Four feet carry each benchtop vacuum drying oven, 4,000 feet a year, and hold the cabinet's underside 30 mm above the bench. Each is fixed at one 6 mm hole through 4.2 mm of steel in that underside; oven and trays weigh up to 114 kg, and on an uneven bench two feet may take it all, 560 N each. The oven must not slide when the door is pulled, no metal may touch the bench, and the feet meet water and alcohol.

Grip on the bench and resistance to water and alcohol point to EPDM rubber, pressed in a two-part mould. A hard grade, 90 Shore A, limits the squash under 560 N.

The foot is a round block 30 mm high and 25 mm across at the top. An M5 screw passes through a 5.3 mm bore in a 12 mm thick web. Below the web is a recess 18 mm deep and about 16 mm wide, which takes a 15 mm washer to spread the screw's pull over the rubber. The screw's head then stays 14 mm above the bench.

The sole is a ring from 16 to about 20 mm across, inside a 2 mm rounded edge. At 560 N it sees 560 / 113 mm² = 5 N/mm², and the rounding flattens to share the load.

Outside and recess both taper by about 1° a side, so the foot leaves the mould.

The model, in CadQuery:

```python
"""Foot."""

import cadquery as cq

FOOT_H = 30
FOOT_D = 25
FOOT_WEB = 12
FOOT_WASHER_D = 15


def turned(outline):
    """An outline of (diameter, z) revolved about z."""
    points = [(0, outline[0][1]), *[(d / 2, z) for d, z in outline], (0, outline[-1][1])]
    return cq.Workplane("XZ").polyline(points).close().revolve(360, (0, 0, 0), (0, 1, 0))


result = (
    turned([(FOOT_D - 1, 0), (FOOT_D, FOOT_H)])
    .faces("<Z").edges().fillet(2)
    .cut(turned([(FOOT_WASHER_D + 1, 0), (FOOT_WASHER_D + 0.4, FOOT_H - FOOT_WEB)]))
    .faces(">Z").workplane(origin=(0, 0, FOOT_H)).hole(5.3)
)
```
